Under a robot's circuit board hangs a holder with two AA cells, 53 g in all. One 3 mm snap rivet, with a barb of 3.8 mm that must pass through, locates it; this part lies between board and holder, keeps them apart and stops the holder turning about the rivet. With the rivet as datum, the holder's flat back reaches 16.5 mm to each side, 19 mm forward and 39 mm to the rear. Solder joints stand 1.2 mm out of the board. The nearest lie 7.4 mm to the right and 2 mm to the rear, and 12.3 mm forward. A chip 1.1 mm high starts 36 mm to the rear; between 9 and 35 mm the board is bare for 12.5 mm to each side. The rivet's grip leaves 2 mm for this part. Assembly is by hand, 2,000 a year.

Double-sided foam tape spaces and holds in one piece, and needs no further holes in the board. At 2 mm it fills the rivet's grip and keeps the holder 0.8 mm off the solder joints. I cut it on a steel-rule die, which makes any outline as easily as a rectangle.

The main area is a 25 mm square with its middle 22 mm behind the rivet. It fills the bare part of the board, and at that distance it resists turning far better than foam round the rivet would.

A tongue 10 mm wide runs forward and surrounds the rivet, so the holder is also backed where the rivet pulls. It stays clear of the joints on the right and ends 5 mm ahead of the rivet, well short of those in front.

The 4 mm hole lets the 3.8 mm barb through. Corners are rounded to 2 mm.

CAD program (CadQuery, mm):

```python
"""Holder pad."""

import cadquery as cq

PAD_SIDE, PAD_T, PAD_R, PAD_Y = 25, 2, 2, 22  # foam tape
PAD_TONGUE = 10  # its tongue lies round the rivet
RIVET_HOLE = 4  # in board and pad, which its barb passes
PAD_HALF = [(PAD_TONGUE / 2, -PAD_TONGUE / 2), (PAD_TONGUE / 2, PAD_Y - PAD_SIDE / 2), (PAD_SIDE / 2, PAD_Y - PAD_SIDE / 2), (PAD_SIDE / 2, PAD_Y + PAD_SIDE / 2)]
PAD_OUTLINE = [*PAD_HALF, *[(-x, y) for x, y in PAD_HALF[::-1]]]

pad = (
    cq.Workplane("XY")
    .polyline(PAD_OUTLINE)
    .close()
    .extrude(PAD_T)
    .edges("|Z")
    .fillet(PAD_R)
    .faces(">Z")
    .workplane(origin=(0, 0, 0))
    .hole(RIVET_HOLE)
)

result = pad
```
